Driven wheel of a 0.5 kg toy robot, 200,000 a year, seen from outside.

- Datum: the tyre's inner side, on the axle's line; outward is positive.
- Axle: 3 mm hexagon up to 2.7 mm, then a knurled round end, 2.7 mm across, from 3.5 to 12.5 mm. It turns the wheel with up to 0.12 N m and must also keep it on.
- Tyre: rubbery, 68 mm outside and 12 mm wide. Its bore narrows from 58.2 mm at the datum to 57.9 at 10 mm, then opens to 61.4 mm. Two opposite keyways, 3.1 mm wide, reach radius 30.5. It must neither creep round nor be pulled off by a child.
- The robot's flat side lies at -2.8 mm, with a 9 mm high slot for the axle. A bearing bush on the axle ends at -4.9 mm.

The tyre has to be caught on both sides, so the wheel carries a channel: a 58.6 mm bed, 10 mm wide, between a 63.6 mm flange inside and a 61.4 mm rim outside. The bed stretches the tyre by 0.4 to 0.7 mm, and two keys, 3 mm wide and 1.2 mm high, stop it creeping. Two jaws in the mould form this channel.

I mould it in ABS, which gives a clean face without paint. The visible disc is domed by 4.6 mm, with six raised spokes. Behind each spoke a 0.9 mm rib ties the hub to the bed, so the wall can stay at 2 mm, and at 1.1 mm in the fields between the spokes.

The hub reaches in through the 9 mm slot to 0.4 mm from the bush. Its hexagonal socket takes the torque, and beyond that a 2.66 mm round bore grips the 2.7 mm knurl. Splitting the two jobs means the press fit only has to hold the wheel on.

The part in CadQuery (millimetres):

```python
"""Wheel. z = 0 is the inner side of its tyre."""

import math
import cadquery as cq

WALL = 2.0  # disc
DRAFT = 1.0  # rim and keys
PIN_DRAFT = 0.6  # ribs
ARM_WALL = 1.8
TYRE_W = 12.0
TYRE_X = 41.8
RIM_D = 61.4
BED_D, BED_W, TYRE_KEY = 58.6, 10.0, (3.0, 1.2)  # the channel between the wheel's flange and rim, and the two keys in it: wide, high
WHEEL_FLANGE_D, WHEEL_FLANGE_T, WHEEL_DOME, WHEEL_BOSS_D, SPOKES, RELIEF = 63.6, 1.6, 5.0, 11.0, 6, 0.9
HUB_D, HUB_X = 7.0, 37.3
PIN_PRESS = 0.04
AXLE_AF = 3.0
AXLE_STEP = 44.5
AXLE_TO = 54.3
KNURL_D = 2.7


def tan(angle):
    return math.tan(math.radians(angle))


def rod(a, b, d, draft=0.0):
    """A round boss or core pin, d across at a, that grows toward b by its draft."""
    a, b = cq.Vector(a), cq.Vector(b)
    length = (b - a).Length
    return cq.Solid.makeCone(d / 2, d / 2 + length * tan(draft), length, a, b - a)


def fin(xs, ys, zs, along="y", draft=PIN_DRAFT):
    """A rib or pocket between these limits, which grows by its draft from the first limit along that axis to the second."""
    limits, k = [xs, ys, zs], "xyz".index(along)
    (u0, u1), (v0, v1) = (sorted(pair) for i, pair in enumerate(limits) if i != k)
    ends = []
    for at in limits[k]:
        g = abs(at - limits[k][0]) * tan(draft)
        corners = [[u0 - g, v0 - g], [u1 + g, v0 - g], [u1 + g, v1 + g], [u0 - g, v1 + g]]
        ends.append(cq.Wire.makePolygon([cq.Vector(*c[:k], at, *c[k:]) for c in corners], close=True))
    return cq.Solid.makeLoft(ends, True)


def turned(profile):
    """A profile of (radius, height) revolved about the z axis."""
    return cq.Workplane("YZ").polyline(profile).close().revolve(360, (0, 0, 0), (0, 1, 0))


r, bed, low, top = RIM_D / 2, BED_D / 2, -WHEEL_FLANGE_T, TYRE_W + WHEEL_DOME
hub = HUB_X - TYRE_X


def dome(down, edge):
    """The middle and the end of an arc that leaves the axis level, this far down from the top, and falls toward the edge."""
    drop = (WHEEL_DOME - 0.3) * (edge / r) ** 2
    radius, half = (edge**2 + drop**2) / (2 * drop), math.atan2(drop, edge)
    return (radius * math.sin(half), top - down - radius * (1 - math.cos(half))), (edge, top - down - drop)


def under(down):
    return (
        cq.Workplane("XZ")
        .moveTo(0, top - down)
        .threePointArc(*dome(down, r))
        .lineTo(r, 0)
        .lineTo(0, 0)
        .close()
        .revolve(360, (0, 0, 0), (0, 1, 0))
    )


angles = [30 + k * 360 / SPOKES for k in range(SPOKES)]

# the fields between the spokes
flanks = [
    cq.Wire.makePolygon(
        [cq.Vector(x, y, z + up) for y, up in ((-w - 2, -2.5), (w + 2, -2.5), (w - 0.6, 1.4), (0.6 - w, 1.4))],
        close=True,
    )
    for x, w, z in ((4, 1.9, top + 0.4), (r - 1, 0.9, TYRE_W + 1.2))
]
spoke = cq.Solid.makeLoft(flanks, True)
relief = turned([(WHEEL_BOSS_D / 2 + 4.4, TYRE_W), (r - 3.8, TYRE_W), (r - 1.6, top + 1), (WHEEL_BOSS_D / 2 + 0.6, top + 1)])
for angle in angles:
    relief = relief.cut(cq.Workplane(obj=spoke.rotate((0, 0, 0), (0, 0, 1), angle)))
relief = relief.cut(under(RELIEF))

# behind the spokes
rib = cq.Workplane(obj=fin((HUB_D / 2 - 0.8, bed - 1), (-0.45, 0.45), (6, top), along="z")).intersect(under(1.4))

face_mid, face_end = dome(0, r - TYRE_W * tan(DRAFT))
back_mid, back_end = dome(WALL, bed - ARM_WALL - 0.1)
wheel = (
    cq.Workplane("XZ")
    .moveTo(0, top)
    .threePointArc(face_mid, face_end)
    .lineTo(r, BED_W + 0.2)
    .lineTo(bed, BED_W)
    .lineTo(bed, 0)
    .lineTo(WHEEL_FLANGE_D / 2, -0.3)
    .lineTo(WHEEL_FLANGE_D / 2, low)
    .lineTo(bed - ARM_WALL + 0.15, low)
    .lineTo(*back_end)
    .threePointArc(back_mid, (0, top - WALL))
    .close()
    .revolve(360, (0, 0, 0), (0, 1, 0))
    .cut(relief)
)

wide, high = TYRE_KEY
for way in (-1, 1):  # drive the tyre
    key = fin((-wide / 2, wide / 2), (way * (bed + high), way * (bed - 0.5)), (-0.5, BED_W + 0.5), draft=DRAFT)
    wheel = wheel.union(cq.Workplane(obj=key))

wheel = wheel.union(turned([(0, top - 1), (WHEEL_BOSS_D / 2 + 0.3, top - 1), (WHEEL_BOSS_D / 2 - 0.3, top + 0.4), (0, top + 0.6)]))
wheel = wheel.union(cq.Workplane(obj=rod((0, 0, hub), (0, 0, top - 0.6), HUB_D - 1, 1.5).rotate((0, 0, 0), (0, 0, 1), 15)))

step, end, seat = AXLE_STEP + 0.9 - TYRE_X, AXLE_TO - TYRE_X, (KNURL_D - PIN_PRESS) / 2
corners = 1 / math.cos(math.radians(30))  # a hexagon's width over its corners to that over its flats
socket = (  # takes the torque from the 3 mm hexagon axle
    cq.Workplane("XY", origin=(0, 0, hub))
    .polygon(6, (AXLE_AF + 0.2) * corners)
    .workplane(offset=step - hub)
    .polygon(6, AXLE_AF * corners)
    .loft(ruled=True)
)
wheel = wheel.cut(socket)
wheel = wheel.cut(turned([(0, step - 0.5), (seat + 0.15, step - 0.5), (seat + 0.15, step), (seat, step + 0.5), (seat, end), (seat - 0.3, top - 2), (0, top - 2)]))  # grips its knurl

for angle in angles:
    wheel = wheel.union(rib.rotate((0, 0, 0), (0, 0, 1), angle))

result = wheel
```
